Two of these per aircraft, 1,000 a year, join the front arms of a spray drone to its centre frame and let a power harness through. Measured inward from the outer end, a hinge's square plug, 35.7 mm wide and 42 mm long, enters the stub and has M4 threads above and below at 14 and 34 mm, 13.5 mm either side of the middle; an aerial hangs underneath by two M4 screws at 62 mm, and the frame's two plates, 40 mm apart, grip the stub from about 123 mm on, with M4 bolts at 132 and 180 mm and 6 mm pins at 156 mm, all at the same 13.5 mm. The rotor lifts with up to 135 N at 364 mm beyond the outer end, in pesticide mist.

The plates ask for 40 mm outside and the plug for 36 mm inside, which is a stock square tube with 2 mm walls. In 6063-T6 it only needs sawing, drilling in a jig, deburring inside and out so that no edge cuts the harness, and anodising, and its hollow middle is the cable duct.

The length is 190 mm, which leaves 10 mm beyond the last bolts. Bending is greatest at the first frame bolts: 135 N x (364 + 132) mm = 67 N m. With the holes taken off, that gives about 24 MPa, far below yield.

Bolts tightened across a hollow tube would pull its walls in. At 62, 132 and 180 mm the upper wall is therefore opened to 6.1 mm, so that a 6 mm spacer can drop in and stand on the lower wall. The plug's screws need none, since the plug fills the tube there. The pin holes are 6.0 mm right through, for a press fit.

The part in FreeCAD (millimetres):

```python
"""Front stub."""

import FreeCAD as App
import Part
from FreeCAD import Vector

SIDES = (-1, 1)  # either side of the tube's middle
DOWN = Vector(0, 0, -1)
CLEAR = {2: 2.4, 3: 3.4, 4: 4.5, 5: 5.5}  # ISO 273 medium
STUB = 40
STUB_WALL = 2
FRONT_STUB = 190
STUB_SCREW_Y = 13.5
PLUG_ROWS, AERIAL_ROW, FRONT_BOLT_ROWS = (-14, -34), -62, (-132, -180)
SPACER_D = 6
DOWEL_D = 6
STUB_DOWEL_ROW = -156


def drill(shape, mouths, along, d, depth):
    """Cuts drilled holes in the shape."""
    for at in mouths:
        shape = shape.cut(Part.makeCylinder(d / 2, depth, at, along))
    return shape


def spaced(shape, mouths, along, through):
    """Bolt holes through a box tube, opened out in the near wall to let a spacer in."""
    for d, depth in ((CLEAR[4], through + 2), (SPACER_D + 0.1, 5)):
        shape = drill(shape, mouths, along, d, depth)
    return shape


def box_tube(wide, high, wall, start, end):
    outer = Part.makeBox(end - start, wide, high, Vector(start, -wide / 2, -high / 2))
    inner = Part.makeBox(
        end - start, wide - 2 * wall, high - 2 * wall, Vector(start, wall - wide / 2, wall - high / 2)
    )
    return outer.cut(inner)


def stub_holes(rows):
    return [Vector(x, y * STUB_SCREW_Y, STUB / 2) for x in rows for y in SIDES]


length = FRONT_STUB

part = box_tube(STUB, STUB, STUB_WALL, -length, 0)
part = drill(part, stub_holes(PLUG_ROWS), DOWN, CLEAR[4], STUB + 2)
part = spaced(part, stub_holes((AERIAL_ROW, *FRONT_BOLT_ROWS)), DOWN, STUB)
part = drill(part, stub_holes([STUB_DOWEL_ROW]), DOWN, DOWEL_D, STUB + 3)

result = part.removeSplitter()
Part.show(result)
```
